- Fixed to the inside of a switch's door, it limits the swing of a small safety catch and anchors the catch's return spring.
- Datum: the catch's pivot axis; x right, z up, y back from the door's inner face.
- The catch is 2.28 mm thick and turns at y 0.4 to 2.7. At rest its upper edge needs a stop at z 9, somewhere in x -36 to -12. After 10° its right end needs one at x 44, z 9.
- Between these stops the catch fills the space below z 9, out to x 45.
- The spring, 7 mm in diameter, ends at x 39, z -50.5, y 7.1 and pulls up with about 7 N at rest (0.48 N/mm x 15 mm), and about 10.5 N with the catch turned 10° (0.48 N/mm x 22 mm).
- The door is 1.52 mm steel. A latch slot in it starts at z 25.5, over x -46 to -16, and must stay open.
- Indoors. 2,000 a year, one per door.

Both stops are wanted at the same height, so one straight edge at z 9 serves for the two. The plate lies flat on the door beside the catch. At 2.28 mm thick it overlaps the catch's edge by 1.9 mm, which is enough for the catch to butt against it without riding over.

From the stop bar a leg runs down at x 54 to 68, outside the catch, then slants in under it to reach the spring. The spring's tab is 4 mm wide and leans away from the pull, so the hook slides towards the root. Bending there is small, even with the catch fully turned: 10.5 x 6.0 / (4 x 2.28² / 6) = 18 MPa, so plain DC01 will do.

Three 3.2 mm rivet holes form a triangle of 84 x 34.5 mm, which resists the twist when someone turns the catch hard against its stop. The top edge at z 22 stays 3.5 mm below the latch slot.

The plate is laser-cut, bent on the brake and zinc plated.

The model, in FreeCAD:

```python
"""Catch plate. Stops the catch both ways and anchors its spring."""

import math

import FreeCAD as App
import Part
from FreeCAD import Vector

PLATE = 2.28
CATCH_RIVETS = [(-23, 15.5), (61, 15.5), (61, -19)]  # from the catch's pivot axis
CATCH_STOP = 9
CATCH_SPRING = (39, -10.5)  # the spring's upper end
RETURN_SPRING = {"wire": 0.7, "outer": 7, "active_coils": 20, "free_length": 25, "fitted_length": 40, "ends": "hooks"}
RETURN_LENGTH = RETURN_SPRING["fitted_length"]
HOOK_RISE = 5.6


def outline(*corners):
    """A closed outline; a corner is (x, y), or (x, y, radius)."""
    points = [Vector(c[0], c[1], 0) for c in corners]
    bends = []
    for i, corner in enumerate(corners):
        point = points[i]
        if len(corner) == 2:
            bends.append([point])
            continue
        radius = corner[2]
        a = (points[i - 1] - point).normalize()
        b = (points[(i + 1) % len(points)] - point).normalize()
        half = a.getAngle(b) / 2
        reach = radius / math.tan(half)
        middle = point + (a + b).normalize() * (radius / math.sin(half) - radius)
        bends.append([point + a * reach, middle, point + b * reach])
    edges = []
    for i, bend in enumerate(bends):
        edges.append(Part.LineSegment(bends[i - 1][-1], bend[0]).toShape())
        if len(bend) == 3:
            edges.append(Part.Arc(*bend).toShape())
    return Part.Face(Part.Wire(edges))


def fold(path, t, length):
    """Bent sheet: path is its middle line, t its thickness and the inside radius of its bends."""
    points, corners = [Vector(x, y, 0) for x, y in path], []
    radii = [0] + [t] * (len(path) - 2) + [0]
    for way in (1, -1):  # out along one face, back along the other
        side = points[::way]
        normals = [(b - a).normalize().cross(Vector(0, 0, 1)) for a, b in zip(side, side[1:])]
        for point, a, b, r in zip(side, normals[:1] + normals, normals + normals[-1:], radii):
            p = point + (a + b) * (t / 2 / (1 + a.dot(b)))
            corners.append((p.x, p.y, r + t * (a.cross(b).z > 0)) if r else (p.x, p.y))
    return outline(*corners).extrude(Vector(0, 0, length))


def spring_tab(end, root):
    """A narrow tab that leans away from a spring's upward pull."""
    knee = 3.3
    tab = fold([(knee + root, HOOK_RISE), (knee, HOOK_RISE), (1, -7.5)], PLATE, 4)
    # the path runs up along z, and out from the spring's end towards the plate
    turn = App.Rotation(Vector(0, 0, 1), Vector(0, -1, 0), Vector(1, 0, 0), "XYZ")
    return tab.transformed(App.Placement(end - Vector(2, 0, 0), turn).toMatrix())


x, z = CATCH_SPRING[0], CATCH_SPRING[1] - RETURN_LENGTH
profile = outline((-30, CATCH_STOP, 2), (-30, 22, 2), (68, 22, 3), (68, -32, 6), (x + 6, z + 8), (x - 6, z + 8), (x - 6, z + 16, 3), (54, -24, 3), (54, CATCH_STOP, 2))
profile.rotate(Vector(0, 0, 0), Vector(1, 0, 0), 90)
plate = profile.extrude(Vector(0, PLATE, 0))
for rivet_x, rivet_z in CATCH_RIVETS:
    plate = plate.cut(Part.makeCylinder(3.2 / 2, PLATE + 2, Vector(rivet_x, -1, rivet_z), Vector(0, 1, 0)))
plate = plate.fuse(spring_tab(Vector(x, PLATE / 2 + HOOK_RISE, z), 9)).removeSplitter()

result = plate
Part.show(result)
```
